Design the lower cover of a damper actuator. It carries no output torque, but it must keep out dust and splashes (IP54) from -20 to 50 °C.

Datum: output axis, x to the tail, z = 0 on the base plate's upper face.

- It stands on a foam gasket, 0.7 mm thick when pressed, and meets the upper cover at z = 28.
- Through the floor: output bush 43.8 mm at the origin; posts of 9 mm at (27, ±40); six posts of 8 mm, the front ones at (-21.2, ±21.2); one 6 mm pin, one 10 mm bush and three 6.5 mm collars.
- A crank bush at (131, 0), with a 17 mm keyed flange, can locate the cover.
- A 9 mm post at (162, 0) stays outside.
- The output bush has a 47 mm keyed flange, 1 mm thick, which lies on the base plate; a foam ring on it is 1 mm thick when pressed.
- The main gear cluster turns on the 6 mm pin and stands on the floor, its underside at z = 3. The 10 mm bush is the arbor's, and has a 15 mm flange.
- A limiter nut, 2.5 mm thick, slides on the base plate between radii of 24.3 and 33.3 mm, its middle from -109.5° to -49.5° round the output axis. The plate is slotted there, so the cover must close the nut's room off.
- A cable block, 26 mm wide, stands on the seam at y = 30 and leads out through the tail.
- A parking lever turns in a recess at (123.7, 28), open below, on a 5 mm rod at (118, 28).
- A steel plate lies at z = 20.8.
- Room: 200 x 110 mm.
- 60,000 a year, flame-retardant.

Polycarbonate V0 is tough in the cold and flame-retardant, and moulding forms the walls, pockets and holes in one shot. Walls are 2.7 mm with 1° draft. The floor is 1.7 mm over the gasket.

The main problem is that plastic moves more than steel. Between the crank and the foremost posts, 152 mm, it shrinks about 0.3 mm more over a 40 °C drop. So the crank bush's pocket locates the shell, and the output bush only steers it. The holes round posts, pins and collars are slots, 1.3 mm longer and 0.7 mm wider than the steel, and the gasket below seals them.

The slots of the two front posts run on through the 52 mm boss round the output bush, to z = 4.2. If they ended at z = 3, which is enough for all the others, the boss would touch these posts above them. From 20 to 50 °C it grows about 0.2 mm towards them, so the cover would bind. Slotted, the boss has the same play there as the floor.

At the seam stands a tongue 1.1 mm thick and 1.2 mm high, which laps into the upper cover. The lap alone isn't tight: a soft bead moulded onto the tongue, 2 mm high and pressed to 1.6 mm, seals it. The tail wall curls round the outside post. Four ribs end 0.3 mm below the steel plate. The lever's recess is a closed well with a gland for an O-ring on the rod.

The part in FreeCAD (millimetres):

```python
"""Grey shell, the lower cover. The brief's z = 0, the base plate's upper face, is z = 8 here."""

import math
import FreeCAD as App
import Part
from FreeCAD import Vector


def polar(radius, angle, about=(0, 0)):
    return (about[0] + radius * math.cos(math.radians(angle)), about[1] + radius * math.sin(math.radians(angle)))


def centres(wheel, pinion):
    return wheel[0] * (wheel[1] + pinion[1]) / 2


def heading(start, end):
    return math.degrees(math.atan2(end[1] - start[1], end[0] - start[0]))


def apex(left, left_reach, right, right_reach):
    """The place at these distances from two others, on the right of the line that joins them."""
    base = math.dist(left, right)
    return polar(left_reach, heading(left, right) - math.degrees(math.acos((left_reach**2 + base**2 - right_reach**2) / (2 * left_reach * base))), left)


TRAVEL = 95
PLATE_T = 1.5
DECK_T = 2
Z_BASE = 6.5
Z_SEAM = 36
Z_FACE = 65.5
Z_BASE_TOP, Z_ROOF_TOP = Z_BASE + PLATE_T, Z_FACE - PLATE_T
Z_FLOOR, Z_ROOF = 10.4, Z_ROOF_TOP - DECK_T
Z_MIDDLE = 28.8
END_PLAY = 0.1
FLOAT = 0.3
SHELL_PLAY = (1.3, 0.7)  # along and across: the shells are located at the crank and steered by the hub bushes, and shrink freely past all else
NOSE_X, NOSE_CORNER, FLANK_X = -31.8, (-27.3, 41), 16.3
HALF_WIDTH, TAIL_CORNER_X, TAIL = 49, 159, (161, 41)
NOSE_R, FLANK_R, TAIL_R, EDGE_R = 5, 20, 4, 1
WALL = 2.7
DRAFT = 1
RECESS, RECESS_PLAY, PLATE_PLAY = 0.6, 0.15, 0.5
SHELL_H = Z_SEAM - Z_BASE_TOP + RECESS
LAP_H = 1.2
LAP_T = 1.1
NOTCH_R, NOTCH_THINNING = 4.7, 0.9  # the tail wall curls round the rear post
RIB_X, RIB_Y, RIB_T, RIB_L = (45, 82), 45.6, 1.6, 3.6
BASE_GASKET = (1, 0.7)
BUSH_SEAL = (1.5, 1)
Z_UNDER_FLOOR = Z_BASE_TOP + BASE_GASKET[1]
PLATE_NOSE_X, PLATE_NOSE_CORNER, EAR_Y = -29.2, (-25, 39), 46
BASE_END_X = 153
TAB_Y, TAB_CORNER_X = 13, 177
PLATE_R = 3
WINDOW_X, WINDOW_Y, WINDOW_L, WINDOW_W = 123.7, 28, 30.6, 18.4
HOLLOW_POSTS = [(27, 40), (27, -40), (162, 0)]
HOLLOW_D = 9
STOP_R, STOP_ANGLE = 30, 135
FRAME_POSTS = [polar(STOP_R, STOP_ANGLE), polar(STOP_R, -STOP_ANGLE), (74, 39), (50, -30), (103, -39.5), (146, 33)]
POST_D = 8
# gears: module, teeth
SECTOR, MAIN_PINION = (1.5, 54), (1.5, 15)
MAIN_WHEEL, SPRING_PINION = (1, 60), (1, 17)
SPRING_WHEEL, CRANK_PINION = (0.8, 85), (0.8, 31)
CRANK_WHEEL, SECOND_PINION = (0.6, 76), (0.6, 16)
SECOND_WHEEL, FIRST_PINION = (0.5, 72), (0.5, 14)
CRANK_AT = (131, 0)
MAIN_ANGLE = 14
SECOND_ANGLE = -108
FIRST_ANGLE = -16
MAIN_AT = polar(centres(SECTOR, MAIN_PINION), MAIN_ANGLE)
ARBOR_AT = apex(MAIN_AT, centres(MAIN_WHEEL, SPRING_PINION), CRANK_AT, centres(SPRING_WHEEL, CRANK_PINION))
SECOND_AT = polar(centres(CRANK_WHEEL, SECOND_PINION), SECOND_ANGLE, CRANK_AT)
FIRST_AT = polar(centres(SECOND_WHEEL, FIRST_PINION), FIRST_ANGLE, SECOND_AT)
MAIN_Z = (11, 19.1, 23.1)
MAIN_PIN_D = 6
PIN_COLLAR_D = 6.5
JOURNAL_D = 8
BUSH_WALL = 1
BUSH_FLANGE_T = 1
SHAFT_BUSH_L = 4
SHAFT_FLANGE_D = 15
CRANK_FLANGE_D = 17
KEY_W = 3
KEY_OUT = 1.5
Z_BUSH_TOP = Z_BASE + SHAFT_BUSH_L
HUB_BUSH_D = 44
HUB_FLANGE_D = 47
HUB_PLAY = 0.2
GLAND_DEPTH = 1.2
GLAND_W = 2
LOCK_AT = (118, WINDOW_Y)
LOCK_ROD_D = 5
WELL_WALL, Z_WELL = 2, 60
PAWL_STOP_R = 15.5
PAWL_STOP_ANGLE = 165
STOP_PIN_AT = polar(PAWL_STOP_R, PAWL_STOP_ANGLE, LOCK_AT)
CABLE_Y = 30
BLOCK_X, BLOCK_W = (145, 170), 26
CLAMP_CORNER_ANGLE = 52
LIMITER_HALF = 10
LIMITER_TURN = -TRAVEL / 2 - CLAMP_CORNER_ANGLE - LIMITER_HALF
LIMITER_RANGE = 60
NUT_R = (24.3, 33.3)
NUT_HALF = 11
Z_BOSS = 59.8
Z_CHANNEL = 61
BOSS_WALL = 2
HUB_BOSS_D = 52
LOCK_BOSS_D = 11
Z_CRANK_BOSS, Z_LOCK_BOSS = 54.2, 56.5
FLANGE_PLAY, CHANNEL_OVERRUN, CHANNEL_PLAY, CHANNEL_END = 0.6, 0.5, 0.3, 3
CHANNEL_ANGLES = (LIMITER_TURN - NUT_HALF - CHANNEL_OVERRUN, LIMITER_TURN + LIMITER_RANGE + NUT_HALF + CHANNEL_OVERRUN)
SHAFT_SEAT_D = JOURNAL_D + 2 * BUSH_WALL
GEAR_PINS = [SECOND_AT, FIRST_AT, STOP_PIN_AT]
THROUGH_FLOOR = [(HOLLOW_POSTS[:2], HOLLOW_D), (FRAME_POSTS, POST_D), ([MAIN_AT], MAIN_PIN_D), ([ARBOR_AT], SHAFT_SEAT_D), (GEAR_PINS, PIN_COLLAR_D)]
MAIN_PAD_D, ARBOR_PAD_D = 13, 18  # the main cluster stands on a pad of the floor; under the arbor's bush a pad reaches down to the base plate


def lean(height, angle=DRAFT):
    """How far a drafted wall moves over this height."""
    return height * math.tan(math.radians(angle))


def prism(wire, height):
    return Part.Face(wire).extrude(Vector(0, 0, height))


def disc(diameter, at, z, height):
    return Part.makeCylinder(diameter / 2, height, Vector(at[0], at[1], z))


def arc_band(inner, outer, start, end, z, grown=0):
    """Outline of a part of a ring, with all its sides moved out by grown."""
    middle = (start + end) / 2
    inner, outer = inner - grown, outer + grown
    inner_more, outer_more = (math.degrees(math.asin(grown / r)) for r in (inner, outer))
    a, b, c = [Vector(*polar(outer, angle), z) for angle in (start - outer_more, middle, end + outer_more)]
    d, e, f = [Vector(*polar(inner, angle), z) for angle in (end + inner_more, middle, start - inner_more)]
    return Part.Wire([
        Part.Arc(a, b, c).toShape(),
        Part.LineSegment(c, d).toShape(),
        Part.Arc(d, e, f).toShape(),
        Part.LineSegment(f, a).toShape(),
    ])


def slot(length, width, at, z):
    """Outline of a slot along x, by its overall size."""
    x, y = at
    r, half = width / 2, (length - width) / 2
    a, b, c = Vector(x + half, y - r, z), Vector(x + half + r, y, z), Vector(x + half, y + r, z)
    d, e, f = Vector(x - half, y + r, z), Vector(x - half - r, y, z), Vector(x - half, y - r, z)
    return Part.Wire([
        Part.Arc(a, b, c).toShape(),
        Part.LineSegment(c, d).toShape(),
        Part.Arc(d, e, f).toShape(),
        Part.LineSegment(f, a).toShape(),
    ])


def drafted_slot(length, width, at, z, depth):
    """A slot that narrows from z down."""
    less = 2 * lean(depth)
    return Part.makeLoft([slot(length, width, at, z), slot(length - less, width - less, at, z - depth)], True, True)


def rounded_outline(nose_x, corners, grown, z):
    """Outline through these corners (point, radius) and their mirror images, with an arc over the nose.

    A hollow corner has a negative radius. All sides are moved out by grown.
    """
    points = [point for point, radius in corners]
    points.append((points[-1][0], -points[-1][1]))
    normals = [heading(start, end) + 90 for start, end in zip(points, points[1:])]

    # the first corner lies between the nose's arc and a straight side
    (x, y), r = corners[0]
    nose_r = (y**2 + (x - nose_x)**2) / (2 * (x - nose_x))
    nose_at = (nose_x + nose_r, 0)
    way = normals[0] - 90
    foot = polar(-r, normals[0], (x, y))
    along = (foot[0] - nose_at[0]) * math.cos(math.radians(way)) + foot[1] * math.sin(math.radians(way))
    step = -along - math.sqrt(along**2 - math.dist(foot, nose_at)**2 + (nose_r - r)**2)
    at = polar(step, way, foot)
    nose_angle = heading(nose_at, at)
    arcs = [(at, r, nose_angle, normals[0])]

    for (point, radius), before, after in zip(corners[1:], normals, normals[1:]):
        at = polar(-radius / math.cos(math.radians((before - after) / 2)), (before + after) / 2, point)
        arcs.append((at, radius, before, after))
    arcs += [((at[0], -at[1]), radius, -after, -before) for at, radius, before, after in reversed(arcs)]
    arcs.append((nose_at, nose_r, -nose_angle, nose_angle - 360))

    rounds = [[Vector(*polar(radius + grown, angle, at), z) for angle in (before, (before + after) / 2, after)]
              for at, radius, before, after in arcs]
    edges = []
    for this, following in zip(rounds, rounds[1:] + rounds[:1]):
        edges.append(Part.Arc(*this).toShape())
        if this[2].distanceToPoint(following[0]) > 1e-6:
            edges.append(Part.LineSegment(this[2], following[0]).toShape())
    return Part.Wire(edges)


def shell_plan(inset=0, z=Z_SEAM):
    """The outline of both shells at the seam."""
    corners = [
        (NOSE_CORNER, NOSE_R),
        ((FLANK_X, HALF_WIDTH), FLANK_R),
        ((TAIL_CORNER_X, HALF_WIDTH), TAIL_R),
        (TAIL, TAIL_R),
    ]
    return rounded_outline(NOSE_X, corners, -inset, z)


def notched_slab(inset):
    """The notched plan at the seam, as high as the lap."""
    notch = NOTCH_R + NOTCH_THINNING * inset
    return prism(shell_plan(inset), LAP_H).cut(disc(2 * notch, HOLLOW_POSTS[-1], Z_SEAM, LAP_H))


def hull(inset, depth):
    """The body of the shell, or the room in it, drafted from the seam down."""
    bottom = Z_SEAM - depth
    body = Part.makeLoft([shell_plan(inset), shell_plan(inset + lean(depth), bottom)], True, True)
    notch = NOTCH_R + NOTCH_THINNING * inset
    body = body.cut(Part.makeCone(notch + lean(depth), notch, depth, Vector(*HOLLOW_POSTS[-1], bottom)))
    return body.makeFillet(EDGE_R, [e for e in body.Edges if e.CenterOfMass.z < bottom + 0.01])


def plate_outline(grown, z):
    """The base plate: nose, flanks and the tab that takes the anti-rotation strap, which runs out past the shell."""
    corners = [
        (PLATE_NOSE_CORNER, PLATE_R),
        ((FLANK_X, EAR_Y), FLANK_R),
        ((BASE_END_X, EAR_Y), PLATE_R),
        ((BASE_END_X, TAB_Y), -PLATE_R),
        ((TAB_CORNER_X, TAB_Y), PLATE_R / 2),
    ]
    return rounded_outline(PLATE_NOSE_X, corners, grown, z)


def loose_holes(holes, z, height):
    """Holes of a shell, as (places, diameter) of the steel that stands in them."""
    return [prism(slot(diameter + SHELL_PLAY[0], diameter + SHELL_PLAY[1], at, z), height)
            for places, diameter in holes for at in places]


def nut_channel(z, grown=0):
    return arc_band(NUT_R[0] - CHANNEL_PLAY, NUT_R[1] + CHANNEL_PLAY, *CHANNEL_ANGLES, z, grown)


def keyed_flange(diameter, grown, at, z, height):
    """The flange of a moulded bush, with two keys that keep it from turning; or its pocket."""
    length, width = diameter + 2 * (KEY_OUT + grown), KEY_W + 2 * grown
    keys = Part.makeBox(length, width, height, Vector(at[0] - length / 2, at[1] - width / 2, z))
    return disc(diameter + 2 * grown, at, z, height).fuse(keys).removeSplitter()


def block_gap(play):
    """The room that the shells leave for the cable block."""
    width = BLOCK_W + 2 * play
    return Part.makeBox(BLOCK_X[1] - BLOCK_X[0], width, LAP_H, Vector(BLOCK_X[0] - play, CABLE_Y - width / 2, Z_SEAM))


def tongue():
    """The lapped seam's tongue; it runs all round, from one side of the cable block to the other."""
    return notched_slab(WALL - LAP_T).cut(notched_slab(WALL)).cut(block_gap(RECESS_PLAY))


def trough_plan(z):
    return arc_band(HUB_BUSH_D / 2, NUT_R[1] + BOSS_WALL, CHANNEL_ANGLES[0] - CHANNEL_END, CHANNEL_ANGLES[1] + CHANNEL_END, z)


def deck_bosses():
    """What roof and floor both carry, as it lies on the roof: the hub's boss, the trough of the limiter's nut, and the well of the lock lever with its rim."""
    well_l, well_w = WINDOW_L - 2 * RECESS_PLAY, WINDOW_W - 2 * RECESS_PLAY
    window = (WINDOW_X, WINDOW_Y)
    bosses = disc(HUB_BOSS_D, (0, 0), Z_BOSS, Z_ROOF - Z_BOSS)
    bosses = bosses.fuse(prism(trough_plan(Z_BOSS), Z_ROOF - Z_BOSS))
    bosses = bosses.fuse(prism(slot(well_l, well_w, window, Z_ROOF), Z_FACE - Z_ROOF))
    bosses = bosses.fuse(drafted_slot(well_l, well_w, window, Z_ROOF, Z_ROOF - Z_WELL + DECK_T))
    lock_h = Z_ROOF - Z_LOCK_BOSS
    bosses = bosses.fuse(Part.makeCone(LOCK_BOSS_D / 2 - lean(lock_h), LOCK_BOSS_D / 2, lock_h, Vector(*LOCK_AT, Z_LOCK_BOSS)))
    return bosses.removeSplitter()


def deck_pockets():
    """The room in those bosses: for the hub bush and its seal, the nut, the lever, and the lock rod and its seal."""
    depth = Z_FACE - Z_CRANK_BOSS
    pockets = prism(slot(HUB_BUSH_D + HUB_PLAY + FLANGE_PLAY, HUB_BUSH_D + HUB_PLAY / 2, (0, 0), Z_CRANK_BOSS), depth)
    pockets = pockets.fuse(disc(LOCK_ROD_D + HUB_PLAY, LOCK_AT, Z_CRANK_BOSS, depth))
    flange_h = PLATE_T + BUSH_FLANGE_T + BUSH_SEAL[1]
    pockets = pockets.fuse(keyed_flange(HUB_FLANGE_D, FLANGE_PLAY, (0, 0), Z_FACE - flange_h, flange_h))
    channel = [nut_channel(Z_CHANNEL), nut_channel(Z_FACE, lean(Z_FACE - Z_CHANNEL, DRAFT / 2))]
    pockets = pockets.fuse(Part.makeLoft(channel, True, True))
    well_l, well_w = WINDOW_L - 2 * (RECESS_PLAY + WELL_WALL), WINDOW_W - 2 * (RECESS_PLAY + WELL_WALL)
    pockets = pockets.fuse(drafted_slot(well_l, well_w, (WINDOW_X, WINDOW_Y), Z_FACE, Z_FACE - Z_WELL))
    pockets = pockets.fuse(disc(LOCK_ROD_D + 2 * GLAND_DEPTH, LOCK_AT, Z_WELL - GLAND_W, GLAND_W))
    return pockets.removeSplitter()


def rib(x, y):
    height = Z_MIDDLE - FLOAT - Z_FLOOR
    sections = []
    for z, less in ((Z_FLOOR, 0), (Z_FLOOR + height, lean(height, DRAFT / 2))):
        dx, dy = RIB_T / 2 - less, RIB_L / 2 - less
        sections.append(Part.makePolygon([Vector(x + i * dx, y + j * dy, z) for i, j in ((-1, -1), (1, -1), (1, 1), (-1, 1), (-1, -1))]))
    return Part.makeLoft(sections, True, True)


def make_grey_shell():
    bosses, pockets = (shape.mirror(Vector(0, 0, Z_SEAM), Vector(0, 0, 1)) for shape in (deck_bosses(), deck_pockets()))
    shell = hull(0, SHELL_H).cut(hull(WALL, Z_SEAM - Z_FLOOR))
    shell = shell.fuse(tongue())
    shell = shell.cut(prism(plate_outline(PLATE_PLAY, Z_UNDER_FLOOR - PLATE_T), PLATE_T))
    shell = shell.fuse(bosses).cut(pockets)
    for x in RIB_X:  # ribs under the middle plate
        for side in (1, -1):
            shell = shell.fuse(rib(x, side * RIB_Y))
    shell = shell.fuse(disc(MAIN_PAD_D, MAIN_AT, Z_FLOOR, MAIN_Z[0] - END_PLAY - Z_FLOOR))
    shell = shell.fuse(disc(ARBOR_PAD_D, ARBOR_AT, Z_BASE_TOP, DECK_T))
    for hole in loose_holes(THROUGH_FLOOR, Z_BASE_TOP, 2 * Z_SEAM - Z_BOSS + END_PLAY - Z_BASE_TOP):  # on through the hub's boss, which reaches the front posts
        shell = shell.cut(hole)
    for hole in loose_holes([([ARBOR_AT], SHAFT_FLANGE_D)], Z_BUSH_TOP - BUSH_FLANGE_T, BUSH_FLANGE_T):
        shell = shell.cut(hole)
    shell = shell.cut(keyed_flange(CRANK_FLANGE_D, RECESS_PLAY, CRANK_AT, Z_BASE_TOP, Z_FLOOR - Z_BASE_TOP))
    return shell.removeSplitter()


result = make_grey_shell()
Part.show(result)
```
